- Cross stiffener for the bow bottom of a planing boat, where it slams. Its middle plane is at x = -1348, with y from the centreline and z up.
- Inside of the ASA skin there: keel flat at z = -32, 9 to each side; a strake at y = ±166, z = 35; chine at y = ±319, z = 96, with an inside radius of 6; then a nearly upright side.
- The next supports are about 106 ahead and behind. At 10 kPa the stiffener carries 1.06 N/mm along the skin.
- An equipment shelf lies above, within 150 of the centreline; its screw tips reach down to about z = 80.
- Water must run aft along the keel and off the strakes.
- Damp salt air, summer heat.
- 40 needed a year.

A flat 4 mm plate, laser-cut from ASA, bonds straight to a skin of the same plastic and needs no tool.

It runs from chine to chine, 55 deep at the keel, and ends 26 above the chine. Its upper edge rises with the bottom and passes 150 from the centreline at about z = 71, clear of the shelf's screws.

The weakest section is at the strake, where about 33 of depth is left over the drain. Each half, taken as a simple beam 336 long on the slope, bends by 1.06 x 336² / 8 = 15,000 N mm. That gives about 21 MPa without counting the skin, about half of ASA's strength.

A cut of radius 14 drains the keel, and cuts of radius 6 drain the strakes. The chine corners are rounded 12, so they clear the skin's formed radius and the plate sits on its long edges.

CAD program (build123d, mm):

```python
"""First rib, drawn flat: X is the boat's y, Y is its z, and the thickness runs aft along Z from the forward face at x = -1350. The boat's x is 0 at the transom and negative toward the bow."""

import math
from build123d import *

LENGTH = 2200
SKIN = 3
BOND = 0.12
LAP_GAP = 0.8  # from the top of the hull's flange to the deck's skirt; their drafts open it downward, and a bead fills it
HALF_BEAM, SHOULDER_X, STEM_HALF = 388, -800, 8  # parallel aft of the shoulder, a parabola ahead of it
CHINE_Z, CHINE_RISE_X, CHINE_STEM_Z = 72, -960, 155
TUMBLEHOME, FLANGE_DRAFT = 1.5, 1.2
KEEL_LINE = [(-2180, 66, 9), (-2140, 34, 9), (-2100, 15, 9), (-2040, -1, 9), (-1880, -17, 9), (-1700, -27, 9), (-1450, -35, 9), (-1200, -33, 12), (-900, -17, 50), (-660, -1, 91), (-620, 0, 94)]  # x, z, half width of the keel flat
BILGE_R, CHINE_DROP = 9, 4
STRAKE_AT, STRAKE_W = 0.5, 0.05  # shares of the bottom's width
STRAKE_LINE = [(-2180, 0.1), (-1750, 0.1), (-1400, 0.9), (-620, 0.9)]  # how level the strake's underside lies
FLANGE_AFT_Z, FLANGE_STEM_Z = 100, 180  # top of the hull's bonding flange
NOSE_X = -2155  # the skins end inside the fender
HULL_SEAM_X = -570


def blend(rows, x, column=1):
    """The value at x on a fair curve that runs through the rows and never overshoots them."""
    x = min(max(x, rows[0][0]), rows[-1][0])
    rates = [(b[column] - a[column]) / (b[0] - a[0]) for a, b in zip(rows, rows[1:])]
    slopes = [rates[0], *(2 * p * q / (p + q) if p * q > 0 else 0 for p, q in zip(rates, rates[1:])), 0]
    k = max(i for i, row in enumerate(rows[:-1]) if row[0] <= x)
    h = rows[k + 1][0] - rows[k][0]
    t = (x - rows[k][0]) / h
    return (1 + 2 * t) * (1 - t) ** 2 * rows[k][column] + t * (1 - t) ** 2 * h * slopes[k] + t * t * (3 - 2 * t) * rows[k + 1][column] + t * t * (t - 1) * h * slopes[k + 1]


def tan(degrees):
    return math.tan(math.radians(degrees))


def side_y(x, z, inset=0.0):
    """Half breadth of the topsides, or of a face that lies inset inside them."""
    u = max(SHOULDER_X - x, 0) / (LENGTH + SHOULDER_X)
    taper = 2 * (HALF_BEAM - STEM_HALF) * u / (LENGTH + SHOULDER_X)
    return round(HALF_BEAM - (HALF_BEAM - STEM_HALF) * u * u - inset * math.hypot(1, taper), 4) - (z - CHINE_Z) * tan(TUMBLEHOME)


def chine_z(x):
    return CHINE_Z + (CHINE_STEM_Z - CHINE_Z) * max(CHINE_RISE_X - x, 0) / (LENGTH + CHINE_RISE_X)


FLANGE_SLOPE = (FLANGE_STEM_Z - FLANGE_AFT_Z) / (HULL_SEAM_X - NOSE_X)


def flange_z(x):
    return FLANGE_AFT_Z + FLANGE_SLOPE * max(HULL_SEAM_X - x, 0)


def hull_lines(x):
    """Half a section of the bottom's outside as (y, z): keel flat, strake, chine and the flange, run on 30 above its top."""
    keel_z, keel_y = blend(KEEL_LINE, x), blend(KEEL_LINE, x, 2)
    top, chine = flange_z(x), chine_z(x) - CHINE_DROP
    top_y = side_y(x, top, SKIN + LAP_GAP)
    chine_y = top_y - (top - chine) * tan(FLANGE_DRAFT)
    run, rise = chine_y - keel_y, chine - keel_z
    outer = (keel_y + run * (STRAKE_AT + STRAKE_W), keel_z + rise * (STRAKE_AT + STRAKE_W / 2))
    inner = (keel_y + run * STRAKE_AT, outer[1] - rise * STRAKE_W * (1 - blend(STRAKE_LINE, x)))
    return [(0, keel_z), (keel_y, keel_z), inner, outer, (chine_y, chine), (top_y + 30 * tan(FLANGE_DRAFT), top + 30)]


def hull_points(x, inset):
    """The same as (y, z, corner radius), moved inward by inset square to the skin."""
    here, aft, fore = hull_lines(x), hull_lines(x + 2), hull_lines(x - 2)
    normals = [Vector(a[1] - b[1], b[0] - a[0]).normalized() for a, b in zip(here, here[1:])]
    out = []
    for k in range(1, len(here)):
        lean = (Vector(aft[k]) - Vector(fore[k])) / 4
        m, n = normals[k - 1], normals[min(k, len(normals) - 1)]
        dm, dn = (inset * math.hypot(1, lean.dot(v)) for v in (m, n))
        if k in (1, 4):
            det = m.X * n.Y - m.Y * n.X
            shift = Vector(dm * n.Y - dn * m.Y, dn * m.X - dm * n.X) / det
        else:
            shift = (m + n) * ((dm + dn) / 2 / (1 + m.dot(n)))
        out.append((here[k][0] + shift.X, here[k][1] + shift.Y, max(BILGE_R - inset, 2) if k in (1, 4) else 0))
    return out


def outline(points, plane=Plane.XY):
    """A closed wire on the plane through (u, v, edge, sweep). edge rounds that corner, or chamfers it if negative; sweep is the radius of an arc that leads to it."""
    points = [(*p, 0, 0)[:4] for p in points]
    corners = []
    for before, (u, v, edge, _), after in zip(points[-1:] + points[:-1], points, points[1:] + points[:1]):
        p = Vector(u, v)
        a, b = (Vector(before[:2]) - p).normalized(), (Vector(after[:2]) - p).normalized()
        half = math.acos(max(-1, min(1, a.dot(b)))) / 2
        if edge > 0:
            corners.append([p + a * (edge / math.tan(half)), p + (a + b).normalized() * (edge / math.sin(half) - edge), p + b * (edge / math.tan(half))])
        else:
            corners.append([p - a * edge, p - b * edge] if edge else [p])
    runs = []
    for corner, following, (*_, sweep) in zip(corners, corners[1:] + corners[:1], points[1:] + points[:1]):
        a, b = corner[-1], following[0]
        rise = sweep - math.copysign(math.sqrt(sweep**2 - (b - a).length ** 2 / 4), sweep) if sweep else 0
        runs += [corner, [a, (a + b) / 2 + Vector((b - a).Y, (a - b).X).normalized() * rise, b] if sweep else [a, b]]
    runs = [[plane.from_local_coords(p) for p in run] for run in runs if len(run) > 1]
    return Wire([Edge.make_three_point_arc(*run) if len(run) == 3 else Edge.make_line(*run) for run in runs])


def both_sides(half):
    return half + [(-y, z, r) for y, z, r in reversed(half)]


WEB_T = 4
RIB_X, RIB_KEEL, RIB_CHINE, RIB_LIMBER_R = (-1350, -1455, -1690, -1830), 55, 26, 14  # depth at the keel and at the chine
RIB_CORNER_R, STRAKE_LIMBER_R = (20, 12), 6  # its corners clear the formed radii of strake and chine, and the strake drains


def flange_y(x, z, inset):
    """Half breadth of the hull's flange, or of a face that lies inset inside it."""
    *_, chine, head = hull_points(x, inset)
    return chine[0] + (head[0] - chine[0]) * (z - chine[1]) / (head[1] - chine[1])


def keel_limber(x):
    """Lets water run along the keel."""
    return Face(Wire.make_circle(RIB_LIMBER_R, Plane((0, hull_points(x, SKIN)[0][1] + 2, 0))))


x = RIB_X[0]

keel, inner, outer, chine, _ = hull_points(x, SKIN + BOND)
top = chine[1] + RIB_CHINE
side = flange_y(x, top, SKIN + BOND)
with BuildPart() as rib:
    with BuildSketch():
        add(Face(outline(both_sides([keel, inner, (*outer[:2], RIB_CORNER_R[0]), (*chine[:2], RIB_CORNER_R[1]), (side, top, 0), (side - 20, top, 0), (keel[0], keel[1] + RIB_KEEL, 0)]))))
        add(keel_limber(x), mode=Mode.SUBTRACT)
        with Locations(*[(way * inner[0], inner[1]) for way in (-1, 1)]):
            Circle(STRAKE_LIMBER_R, mode=Mode.SUBTRACT)
    extrude(amount=WEB_T)

result = rib.part
```
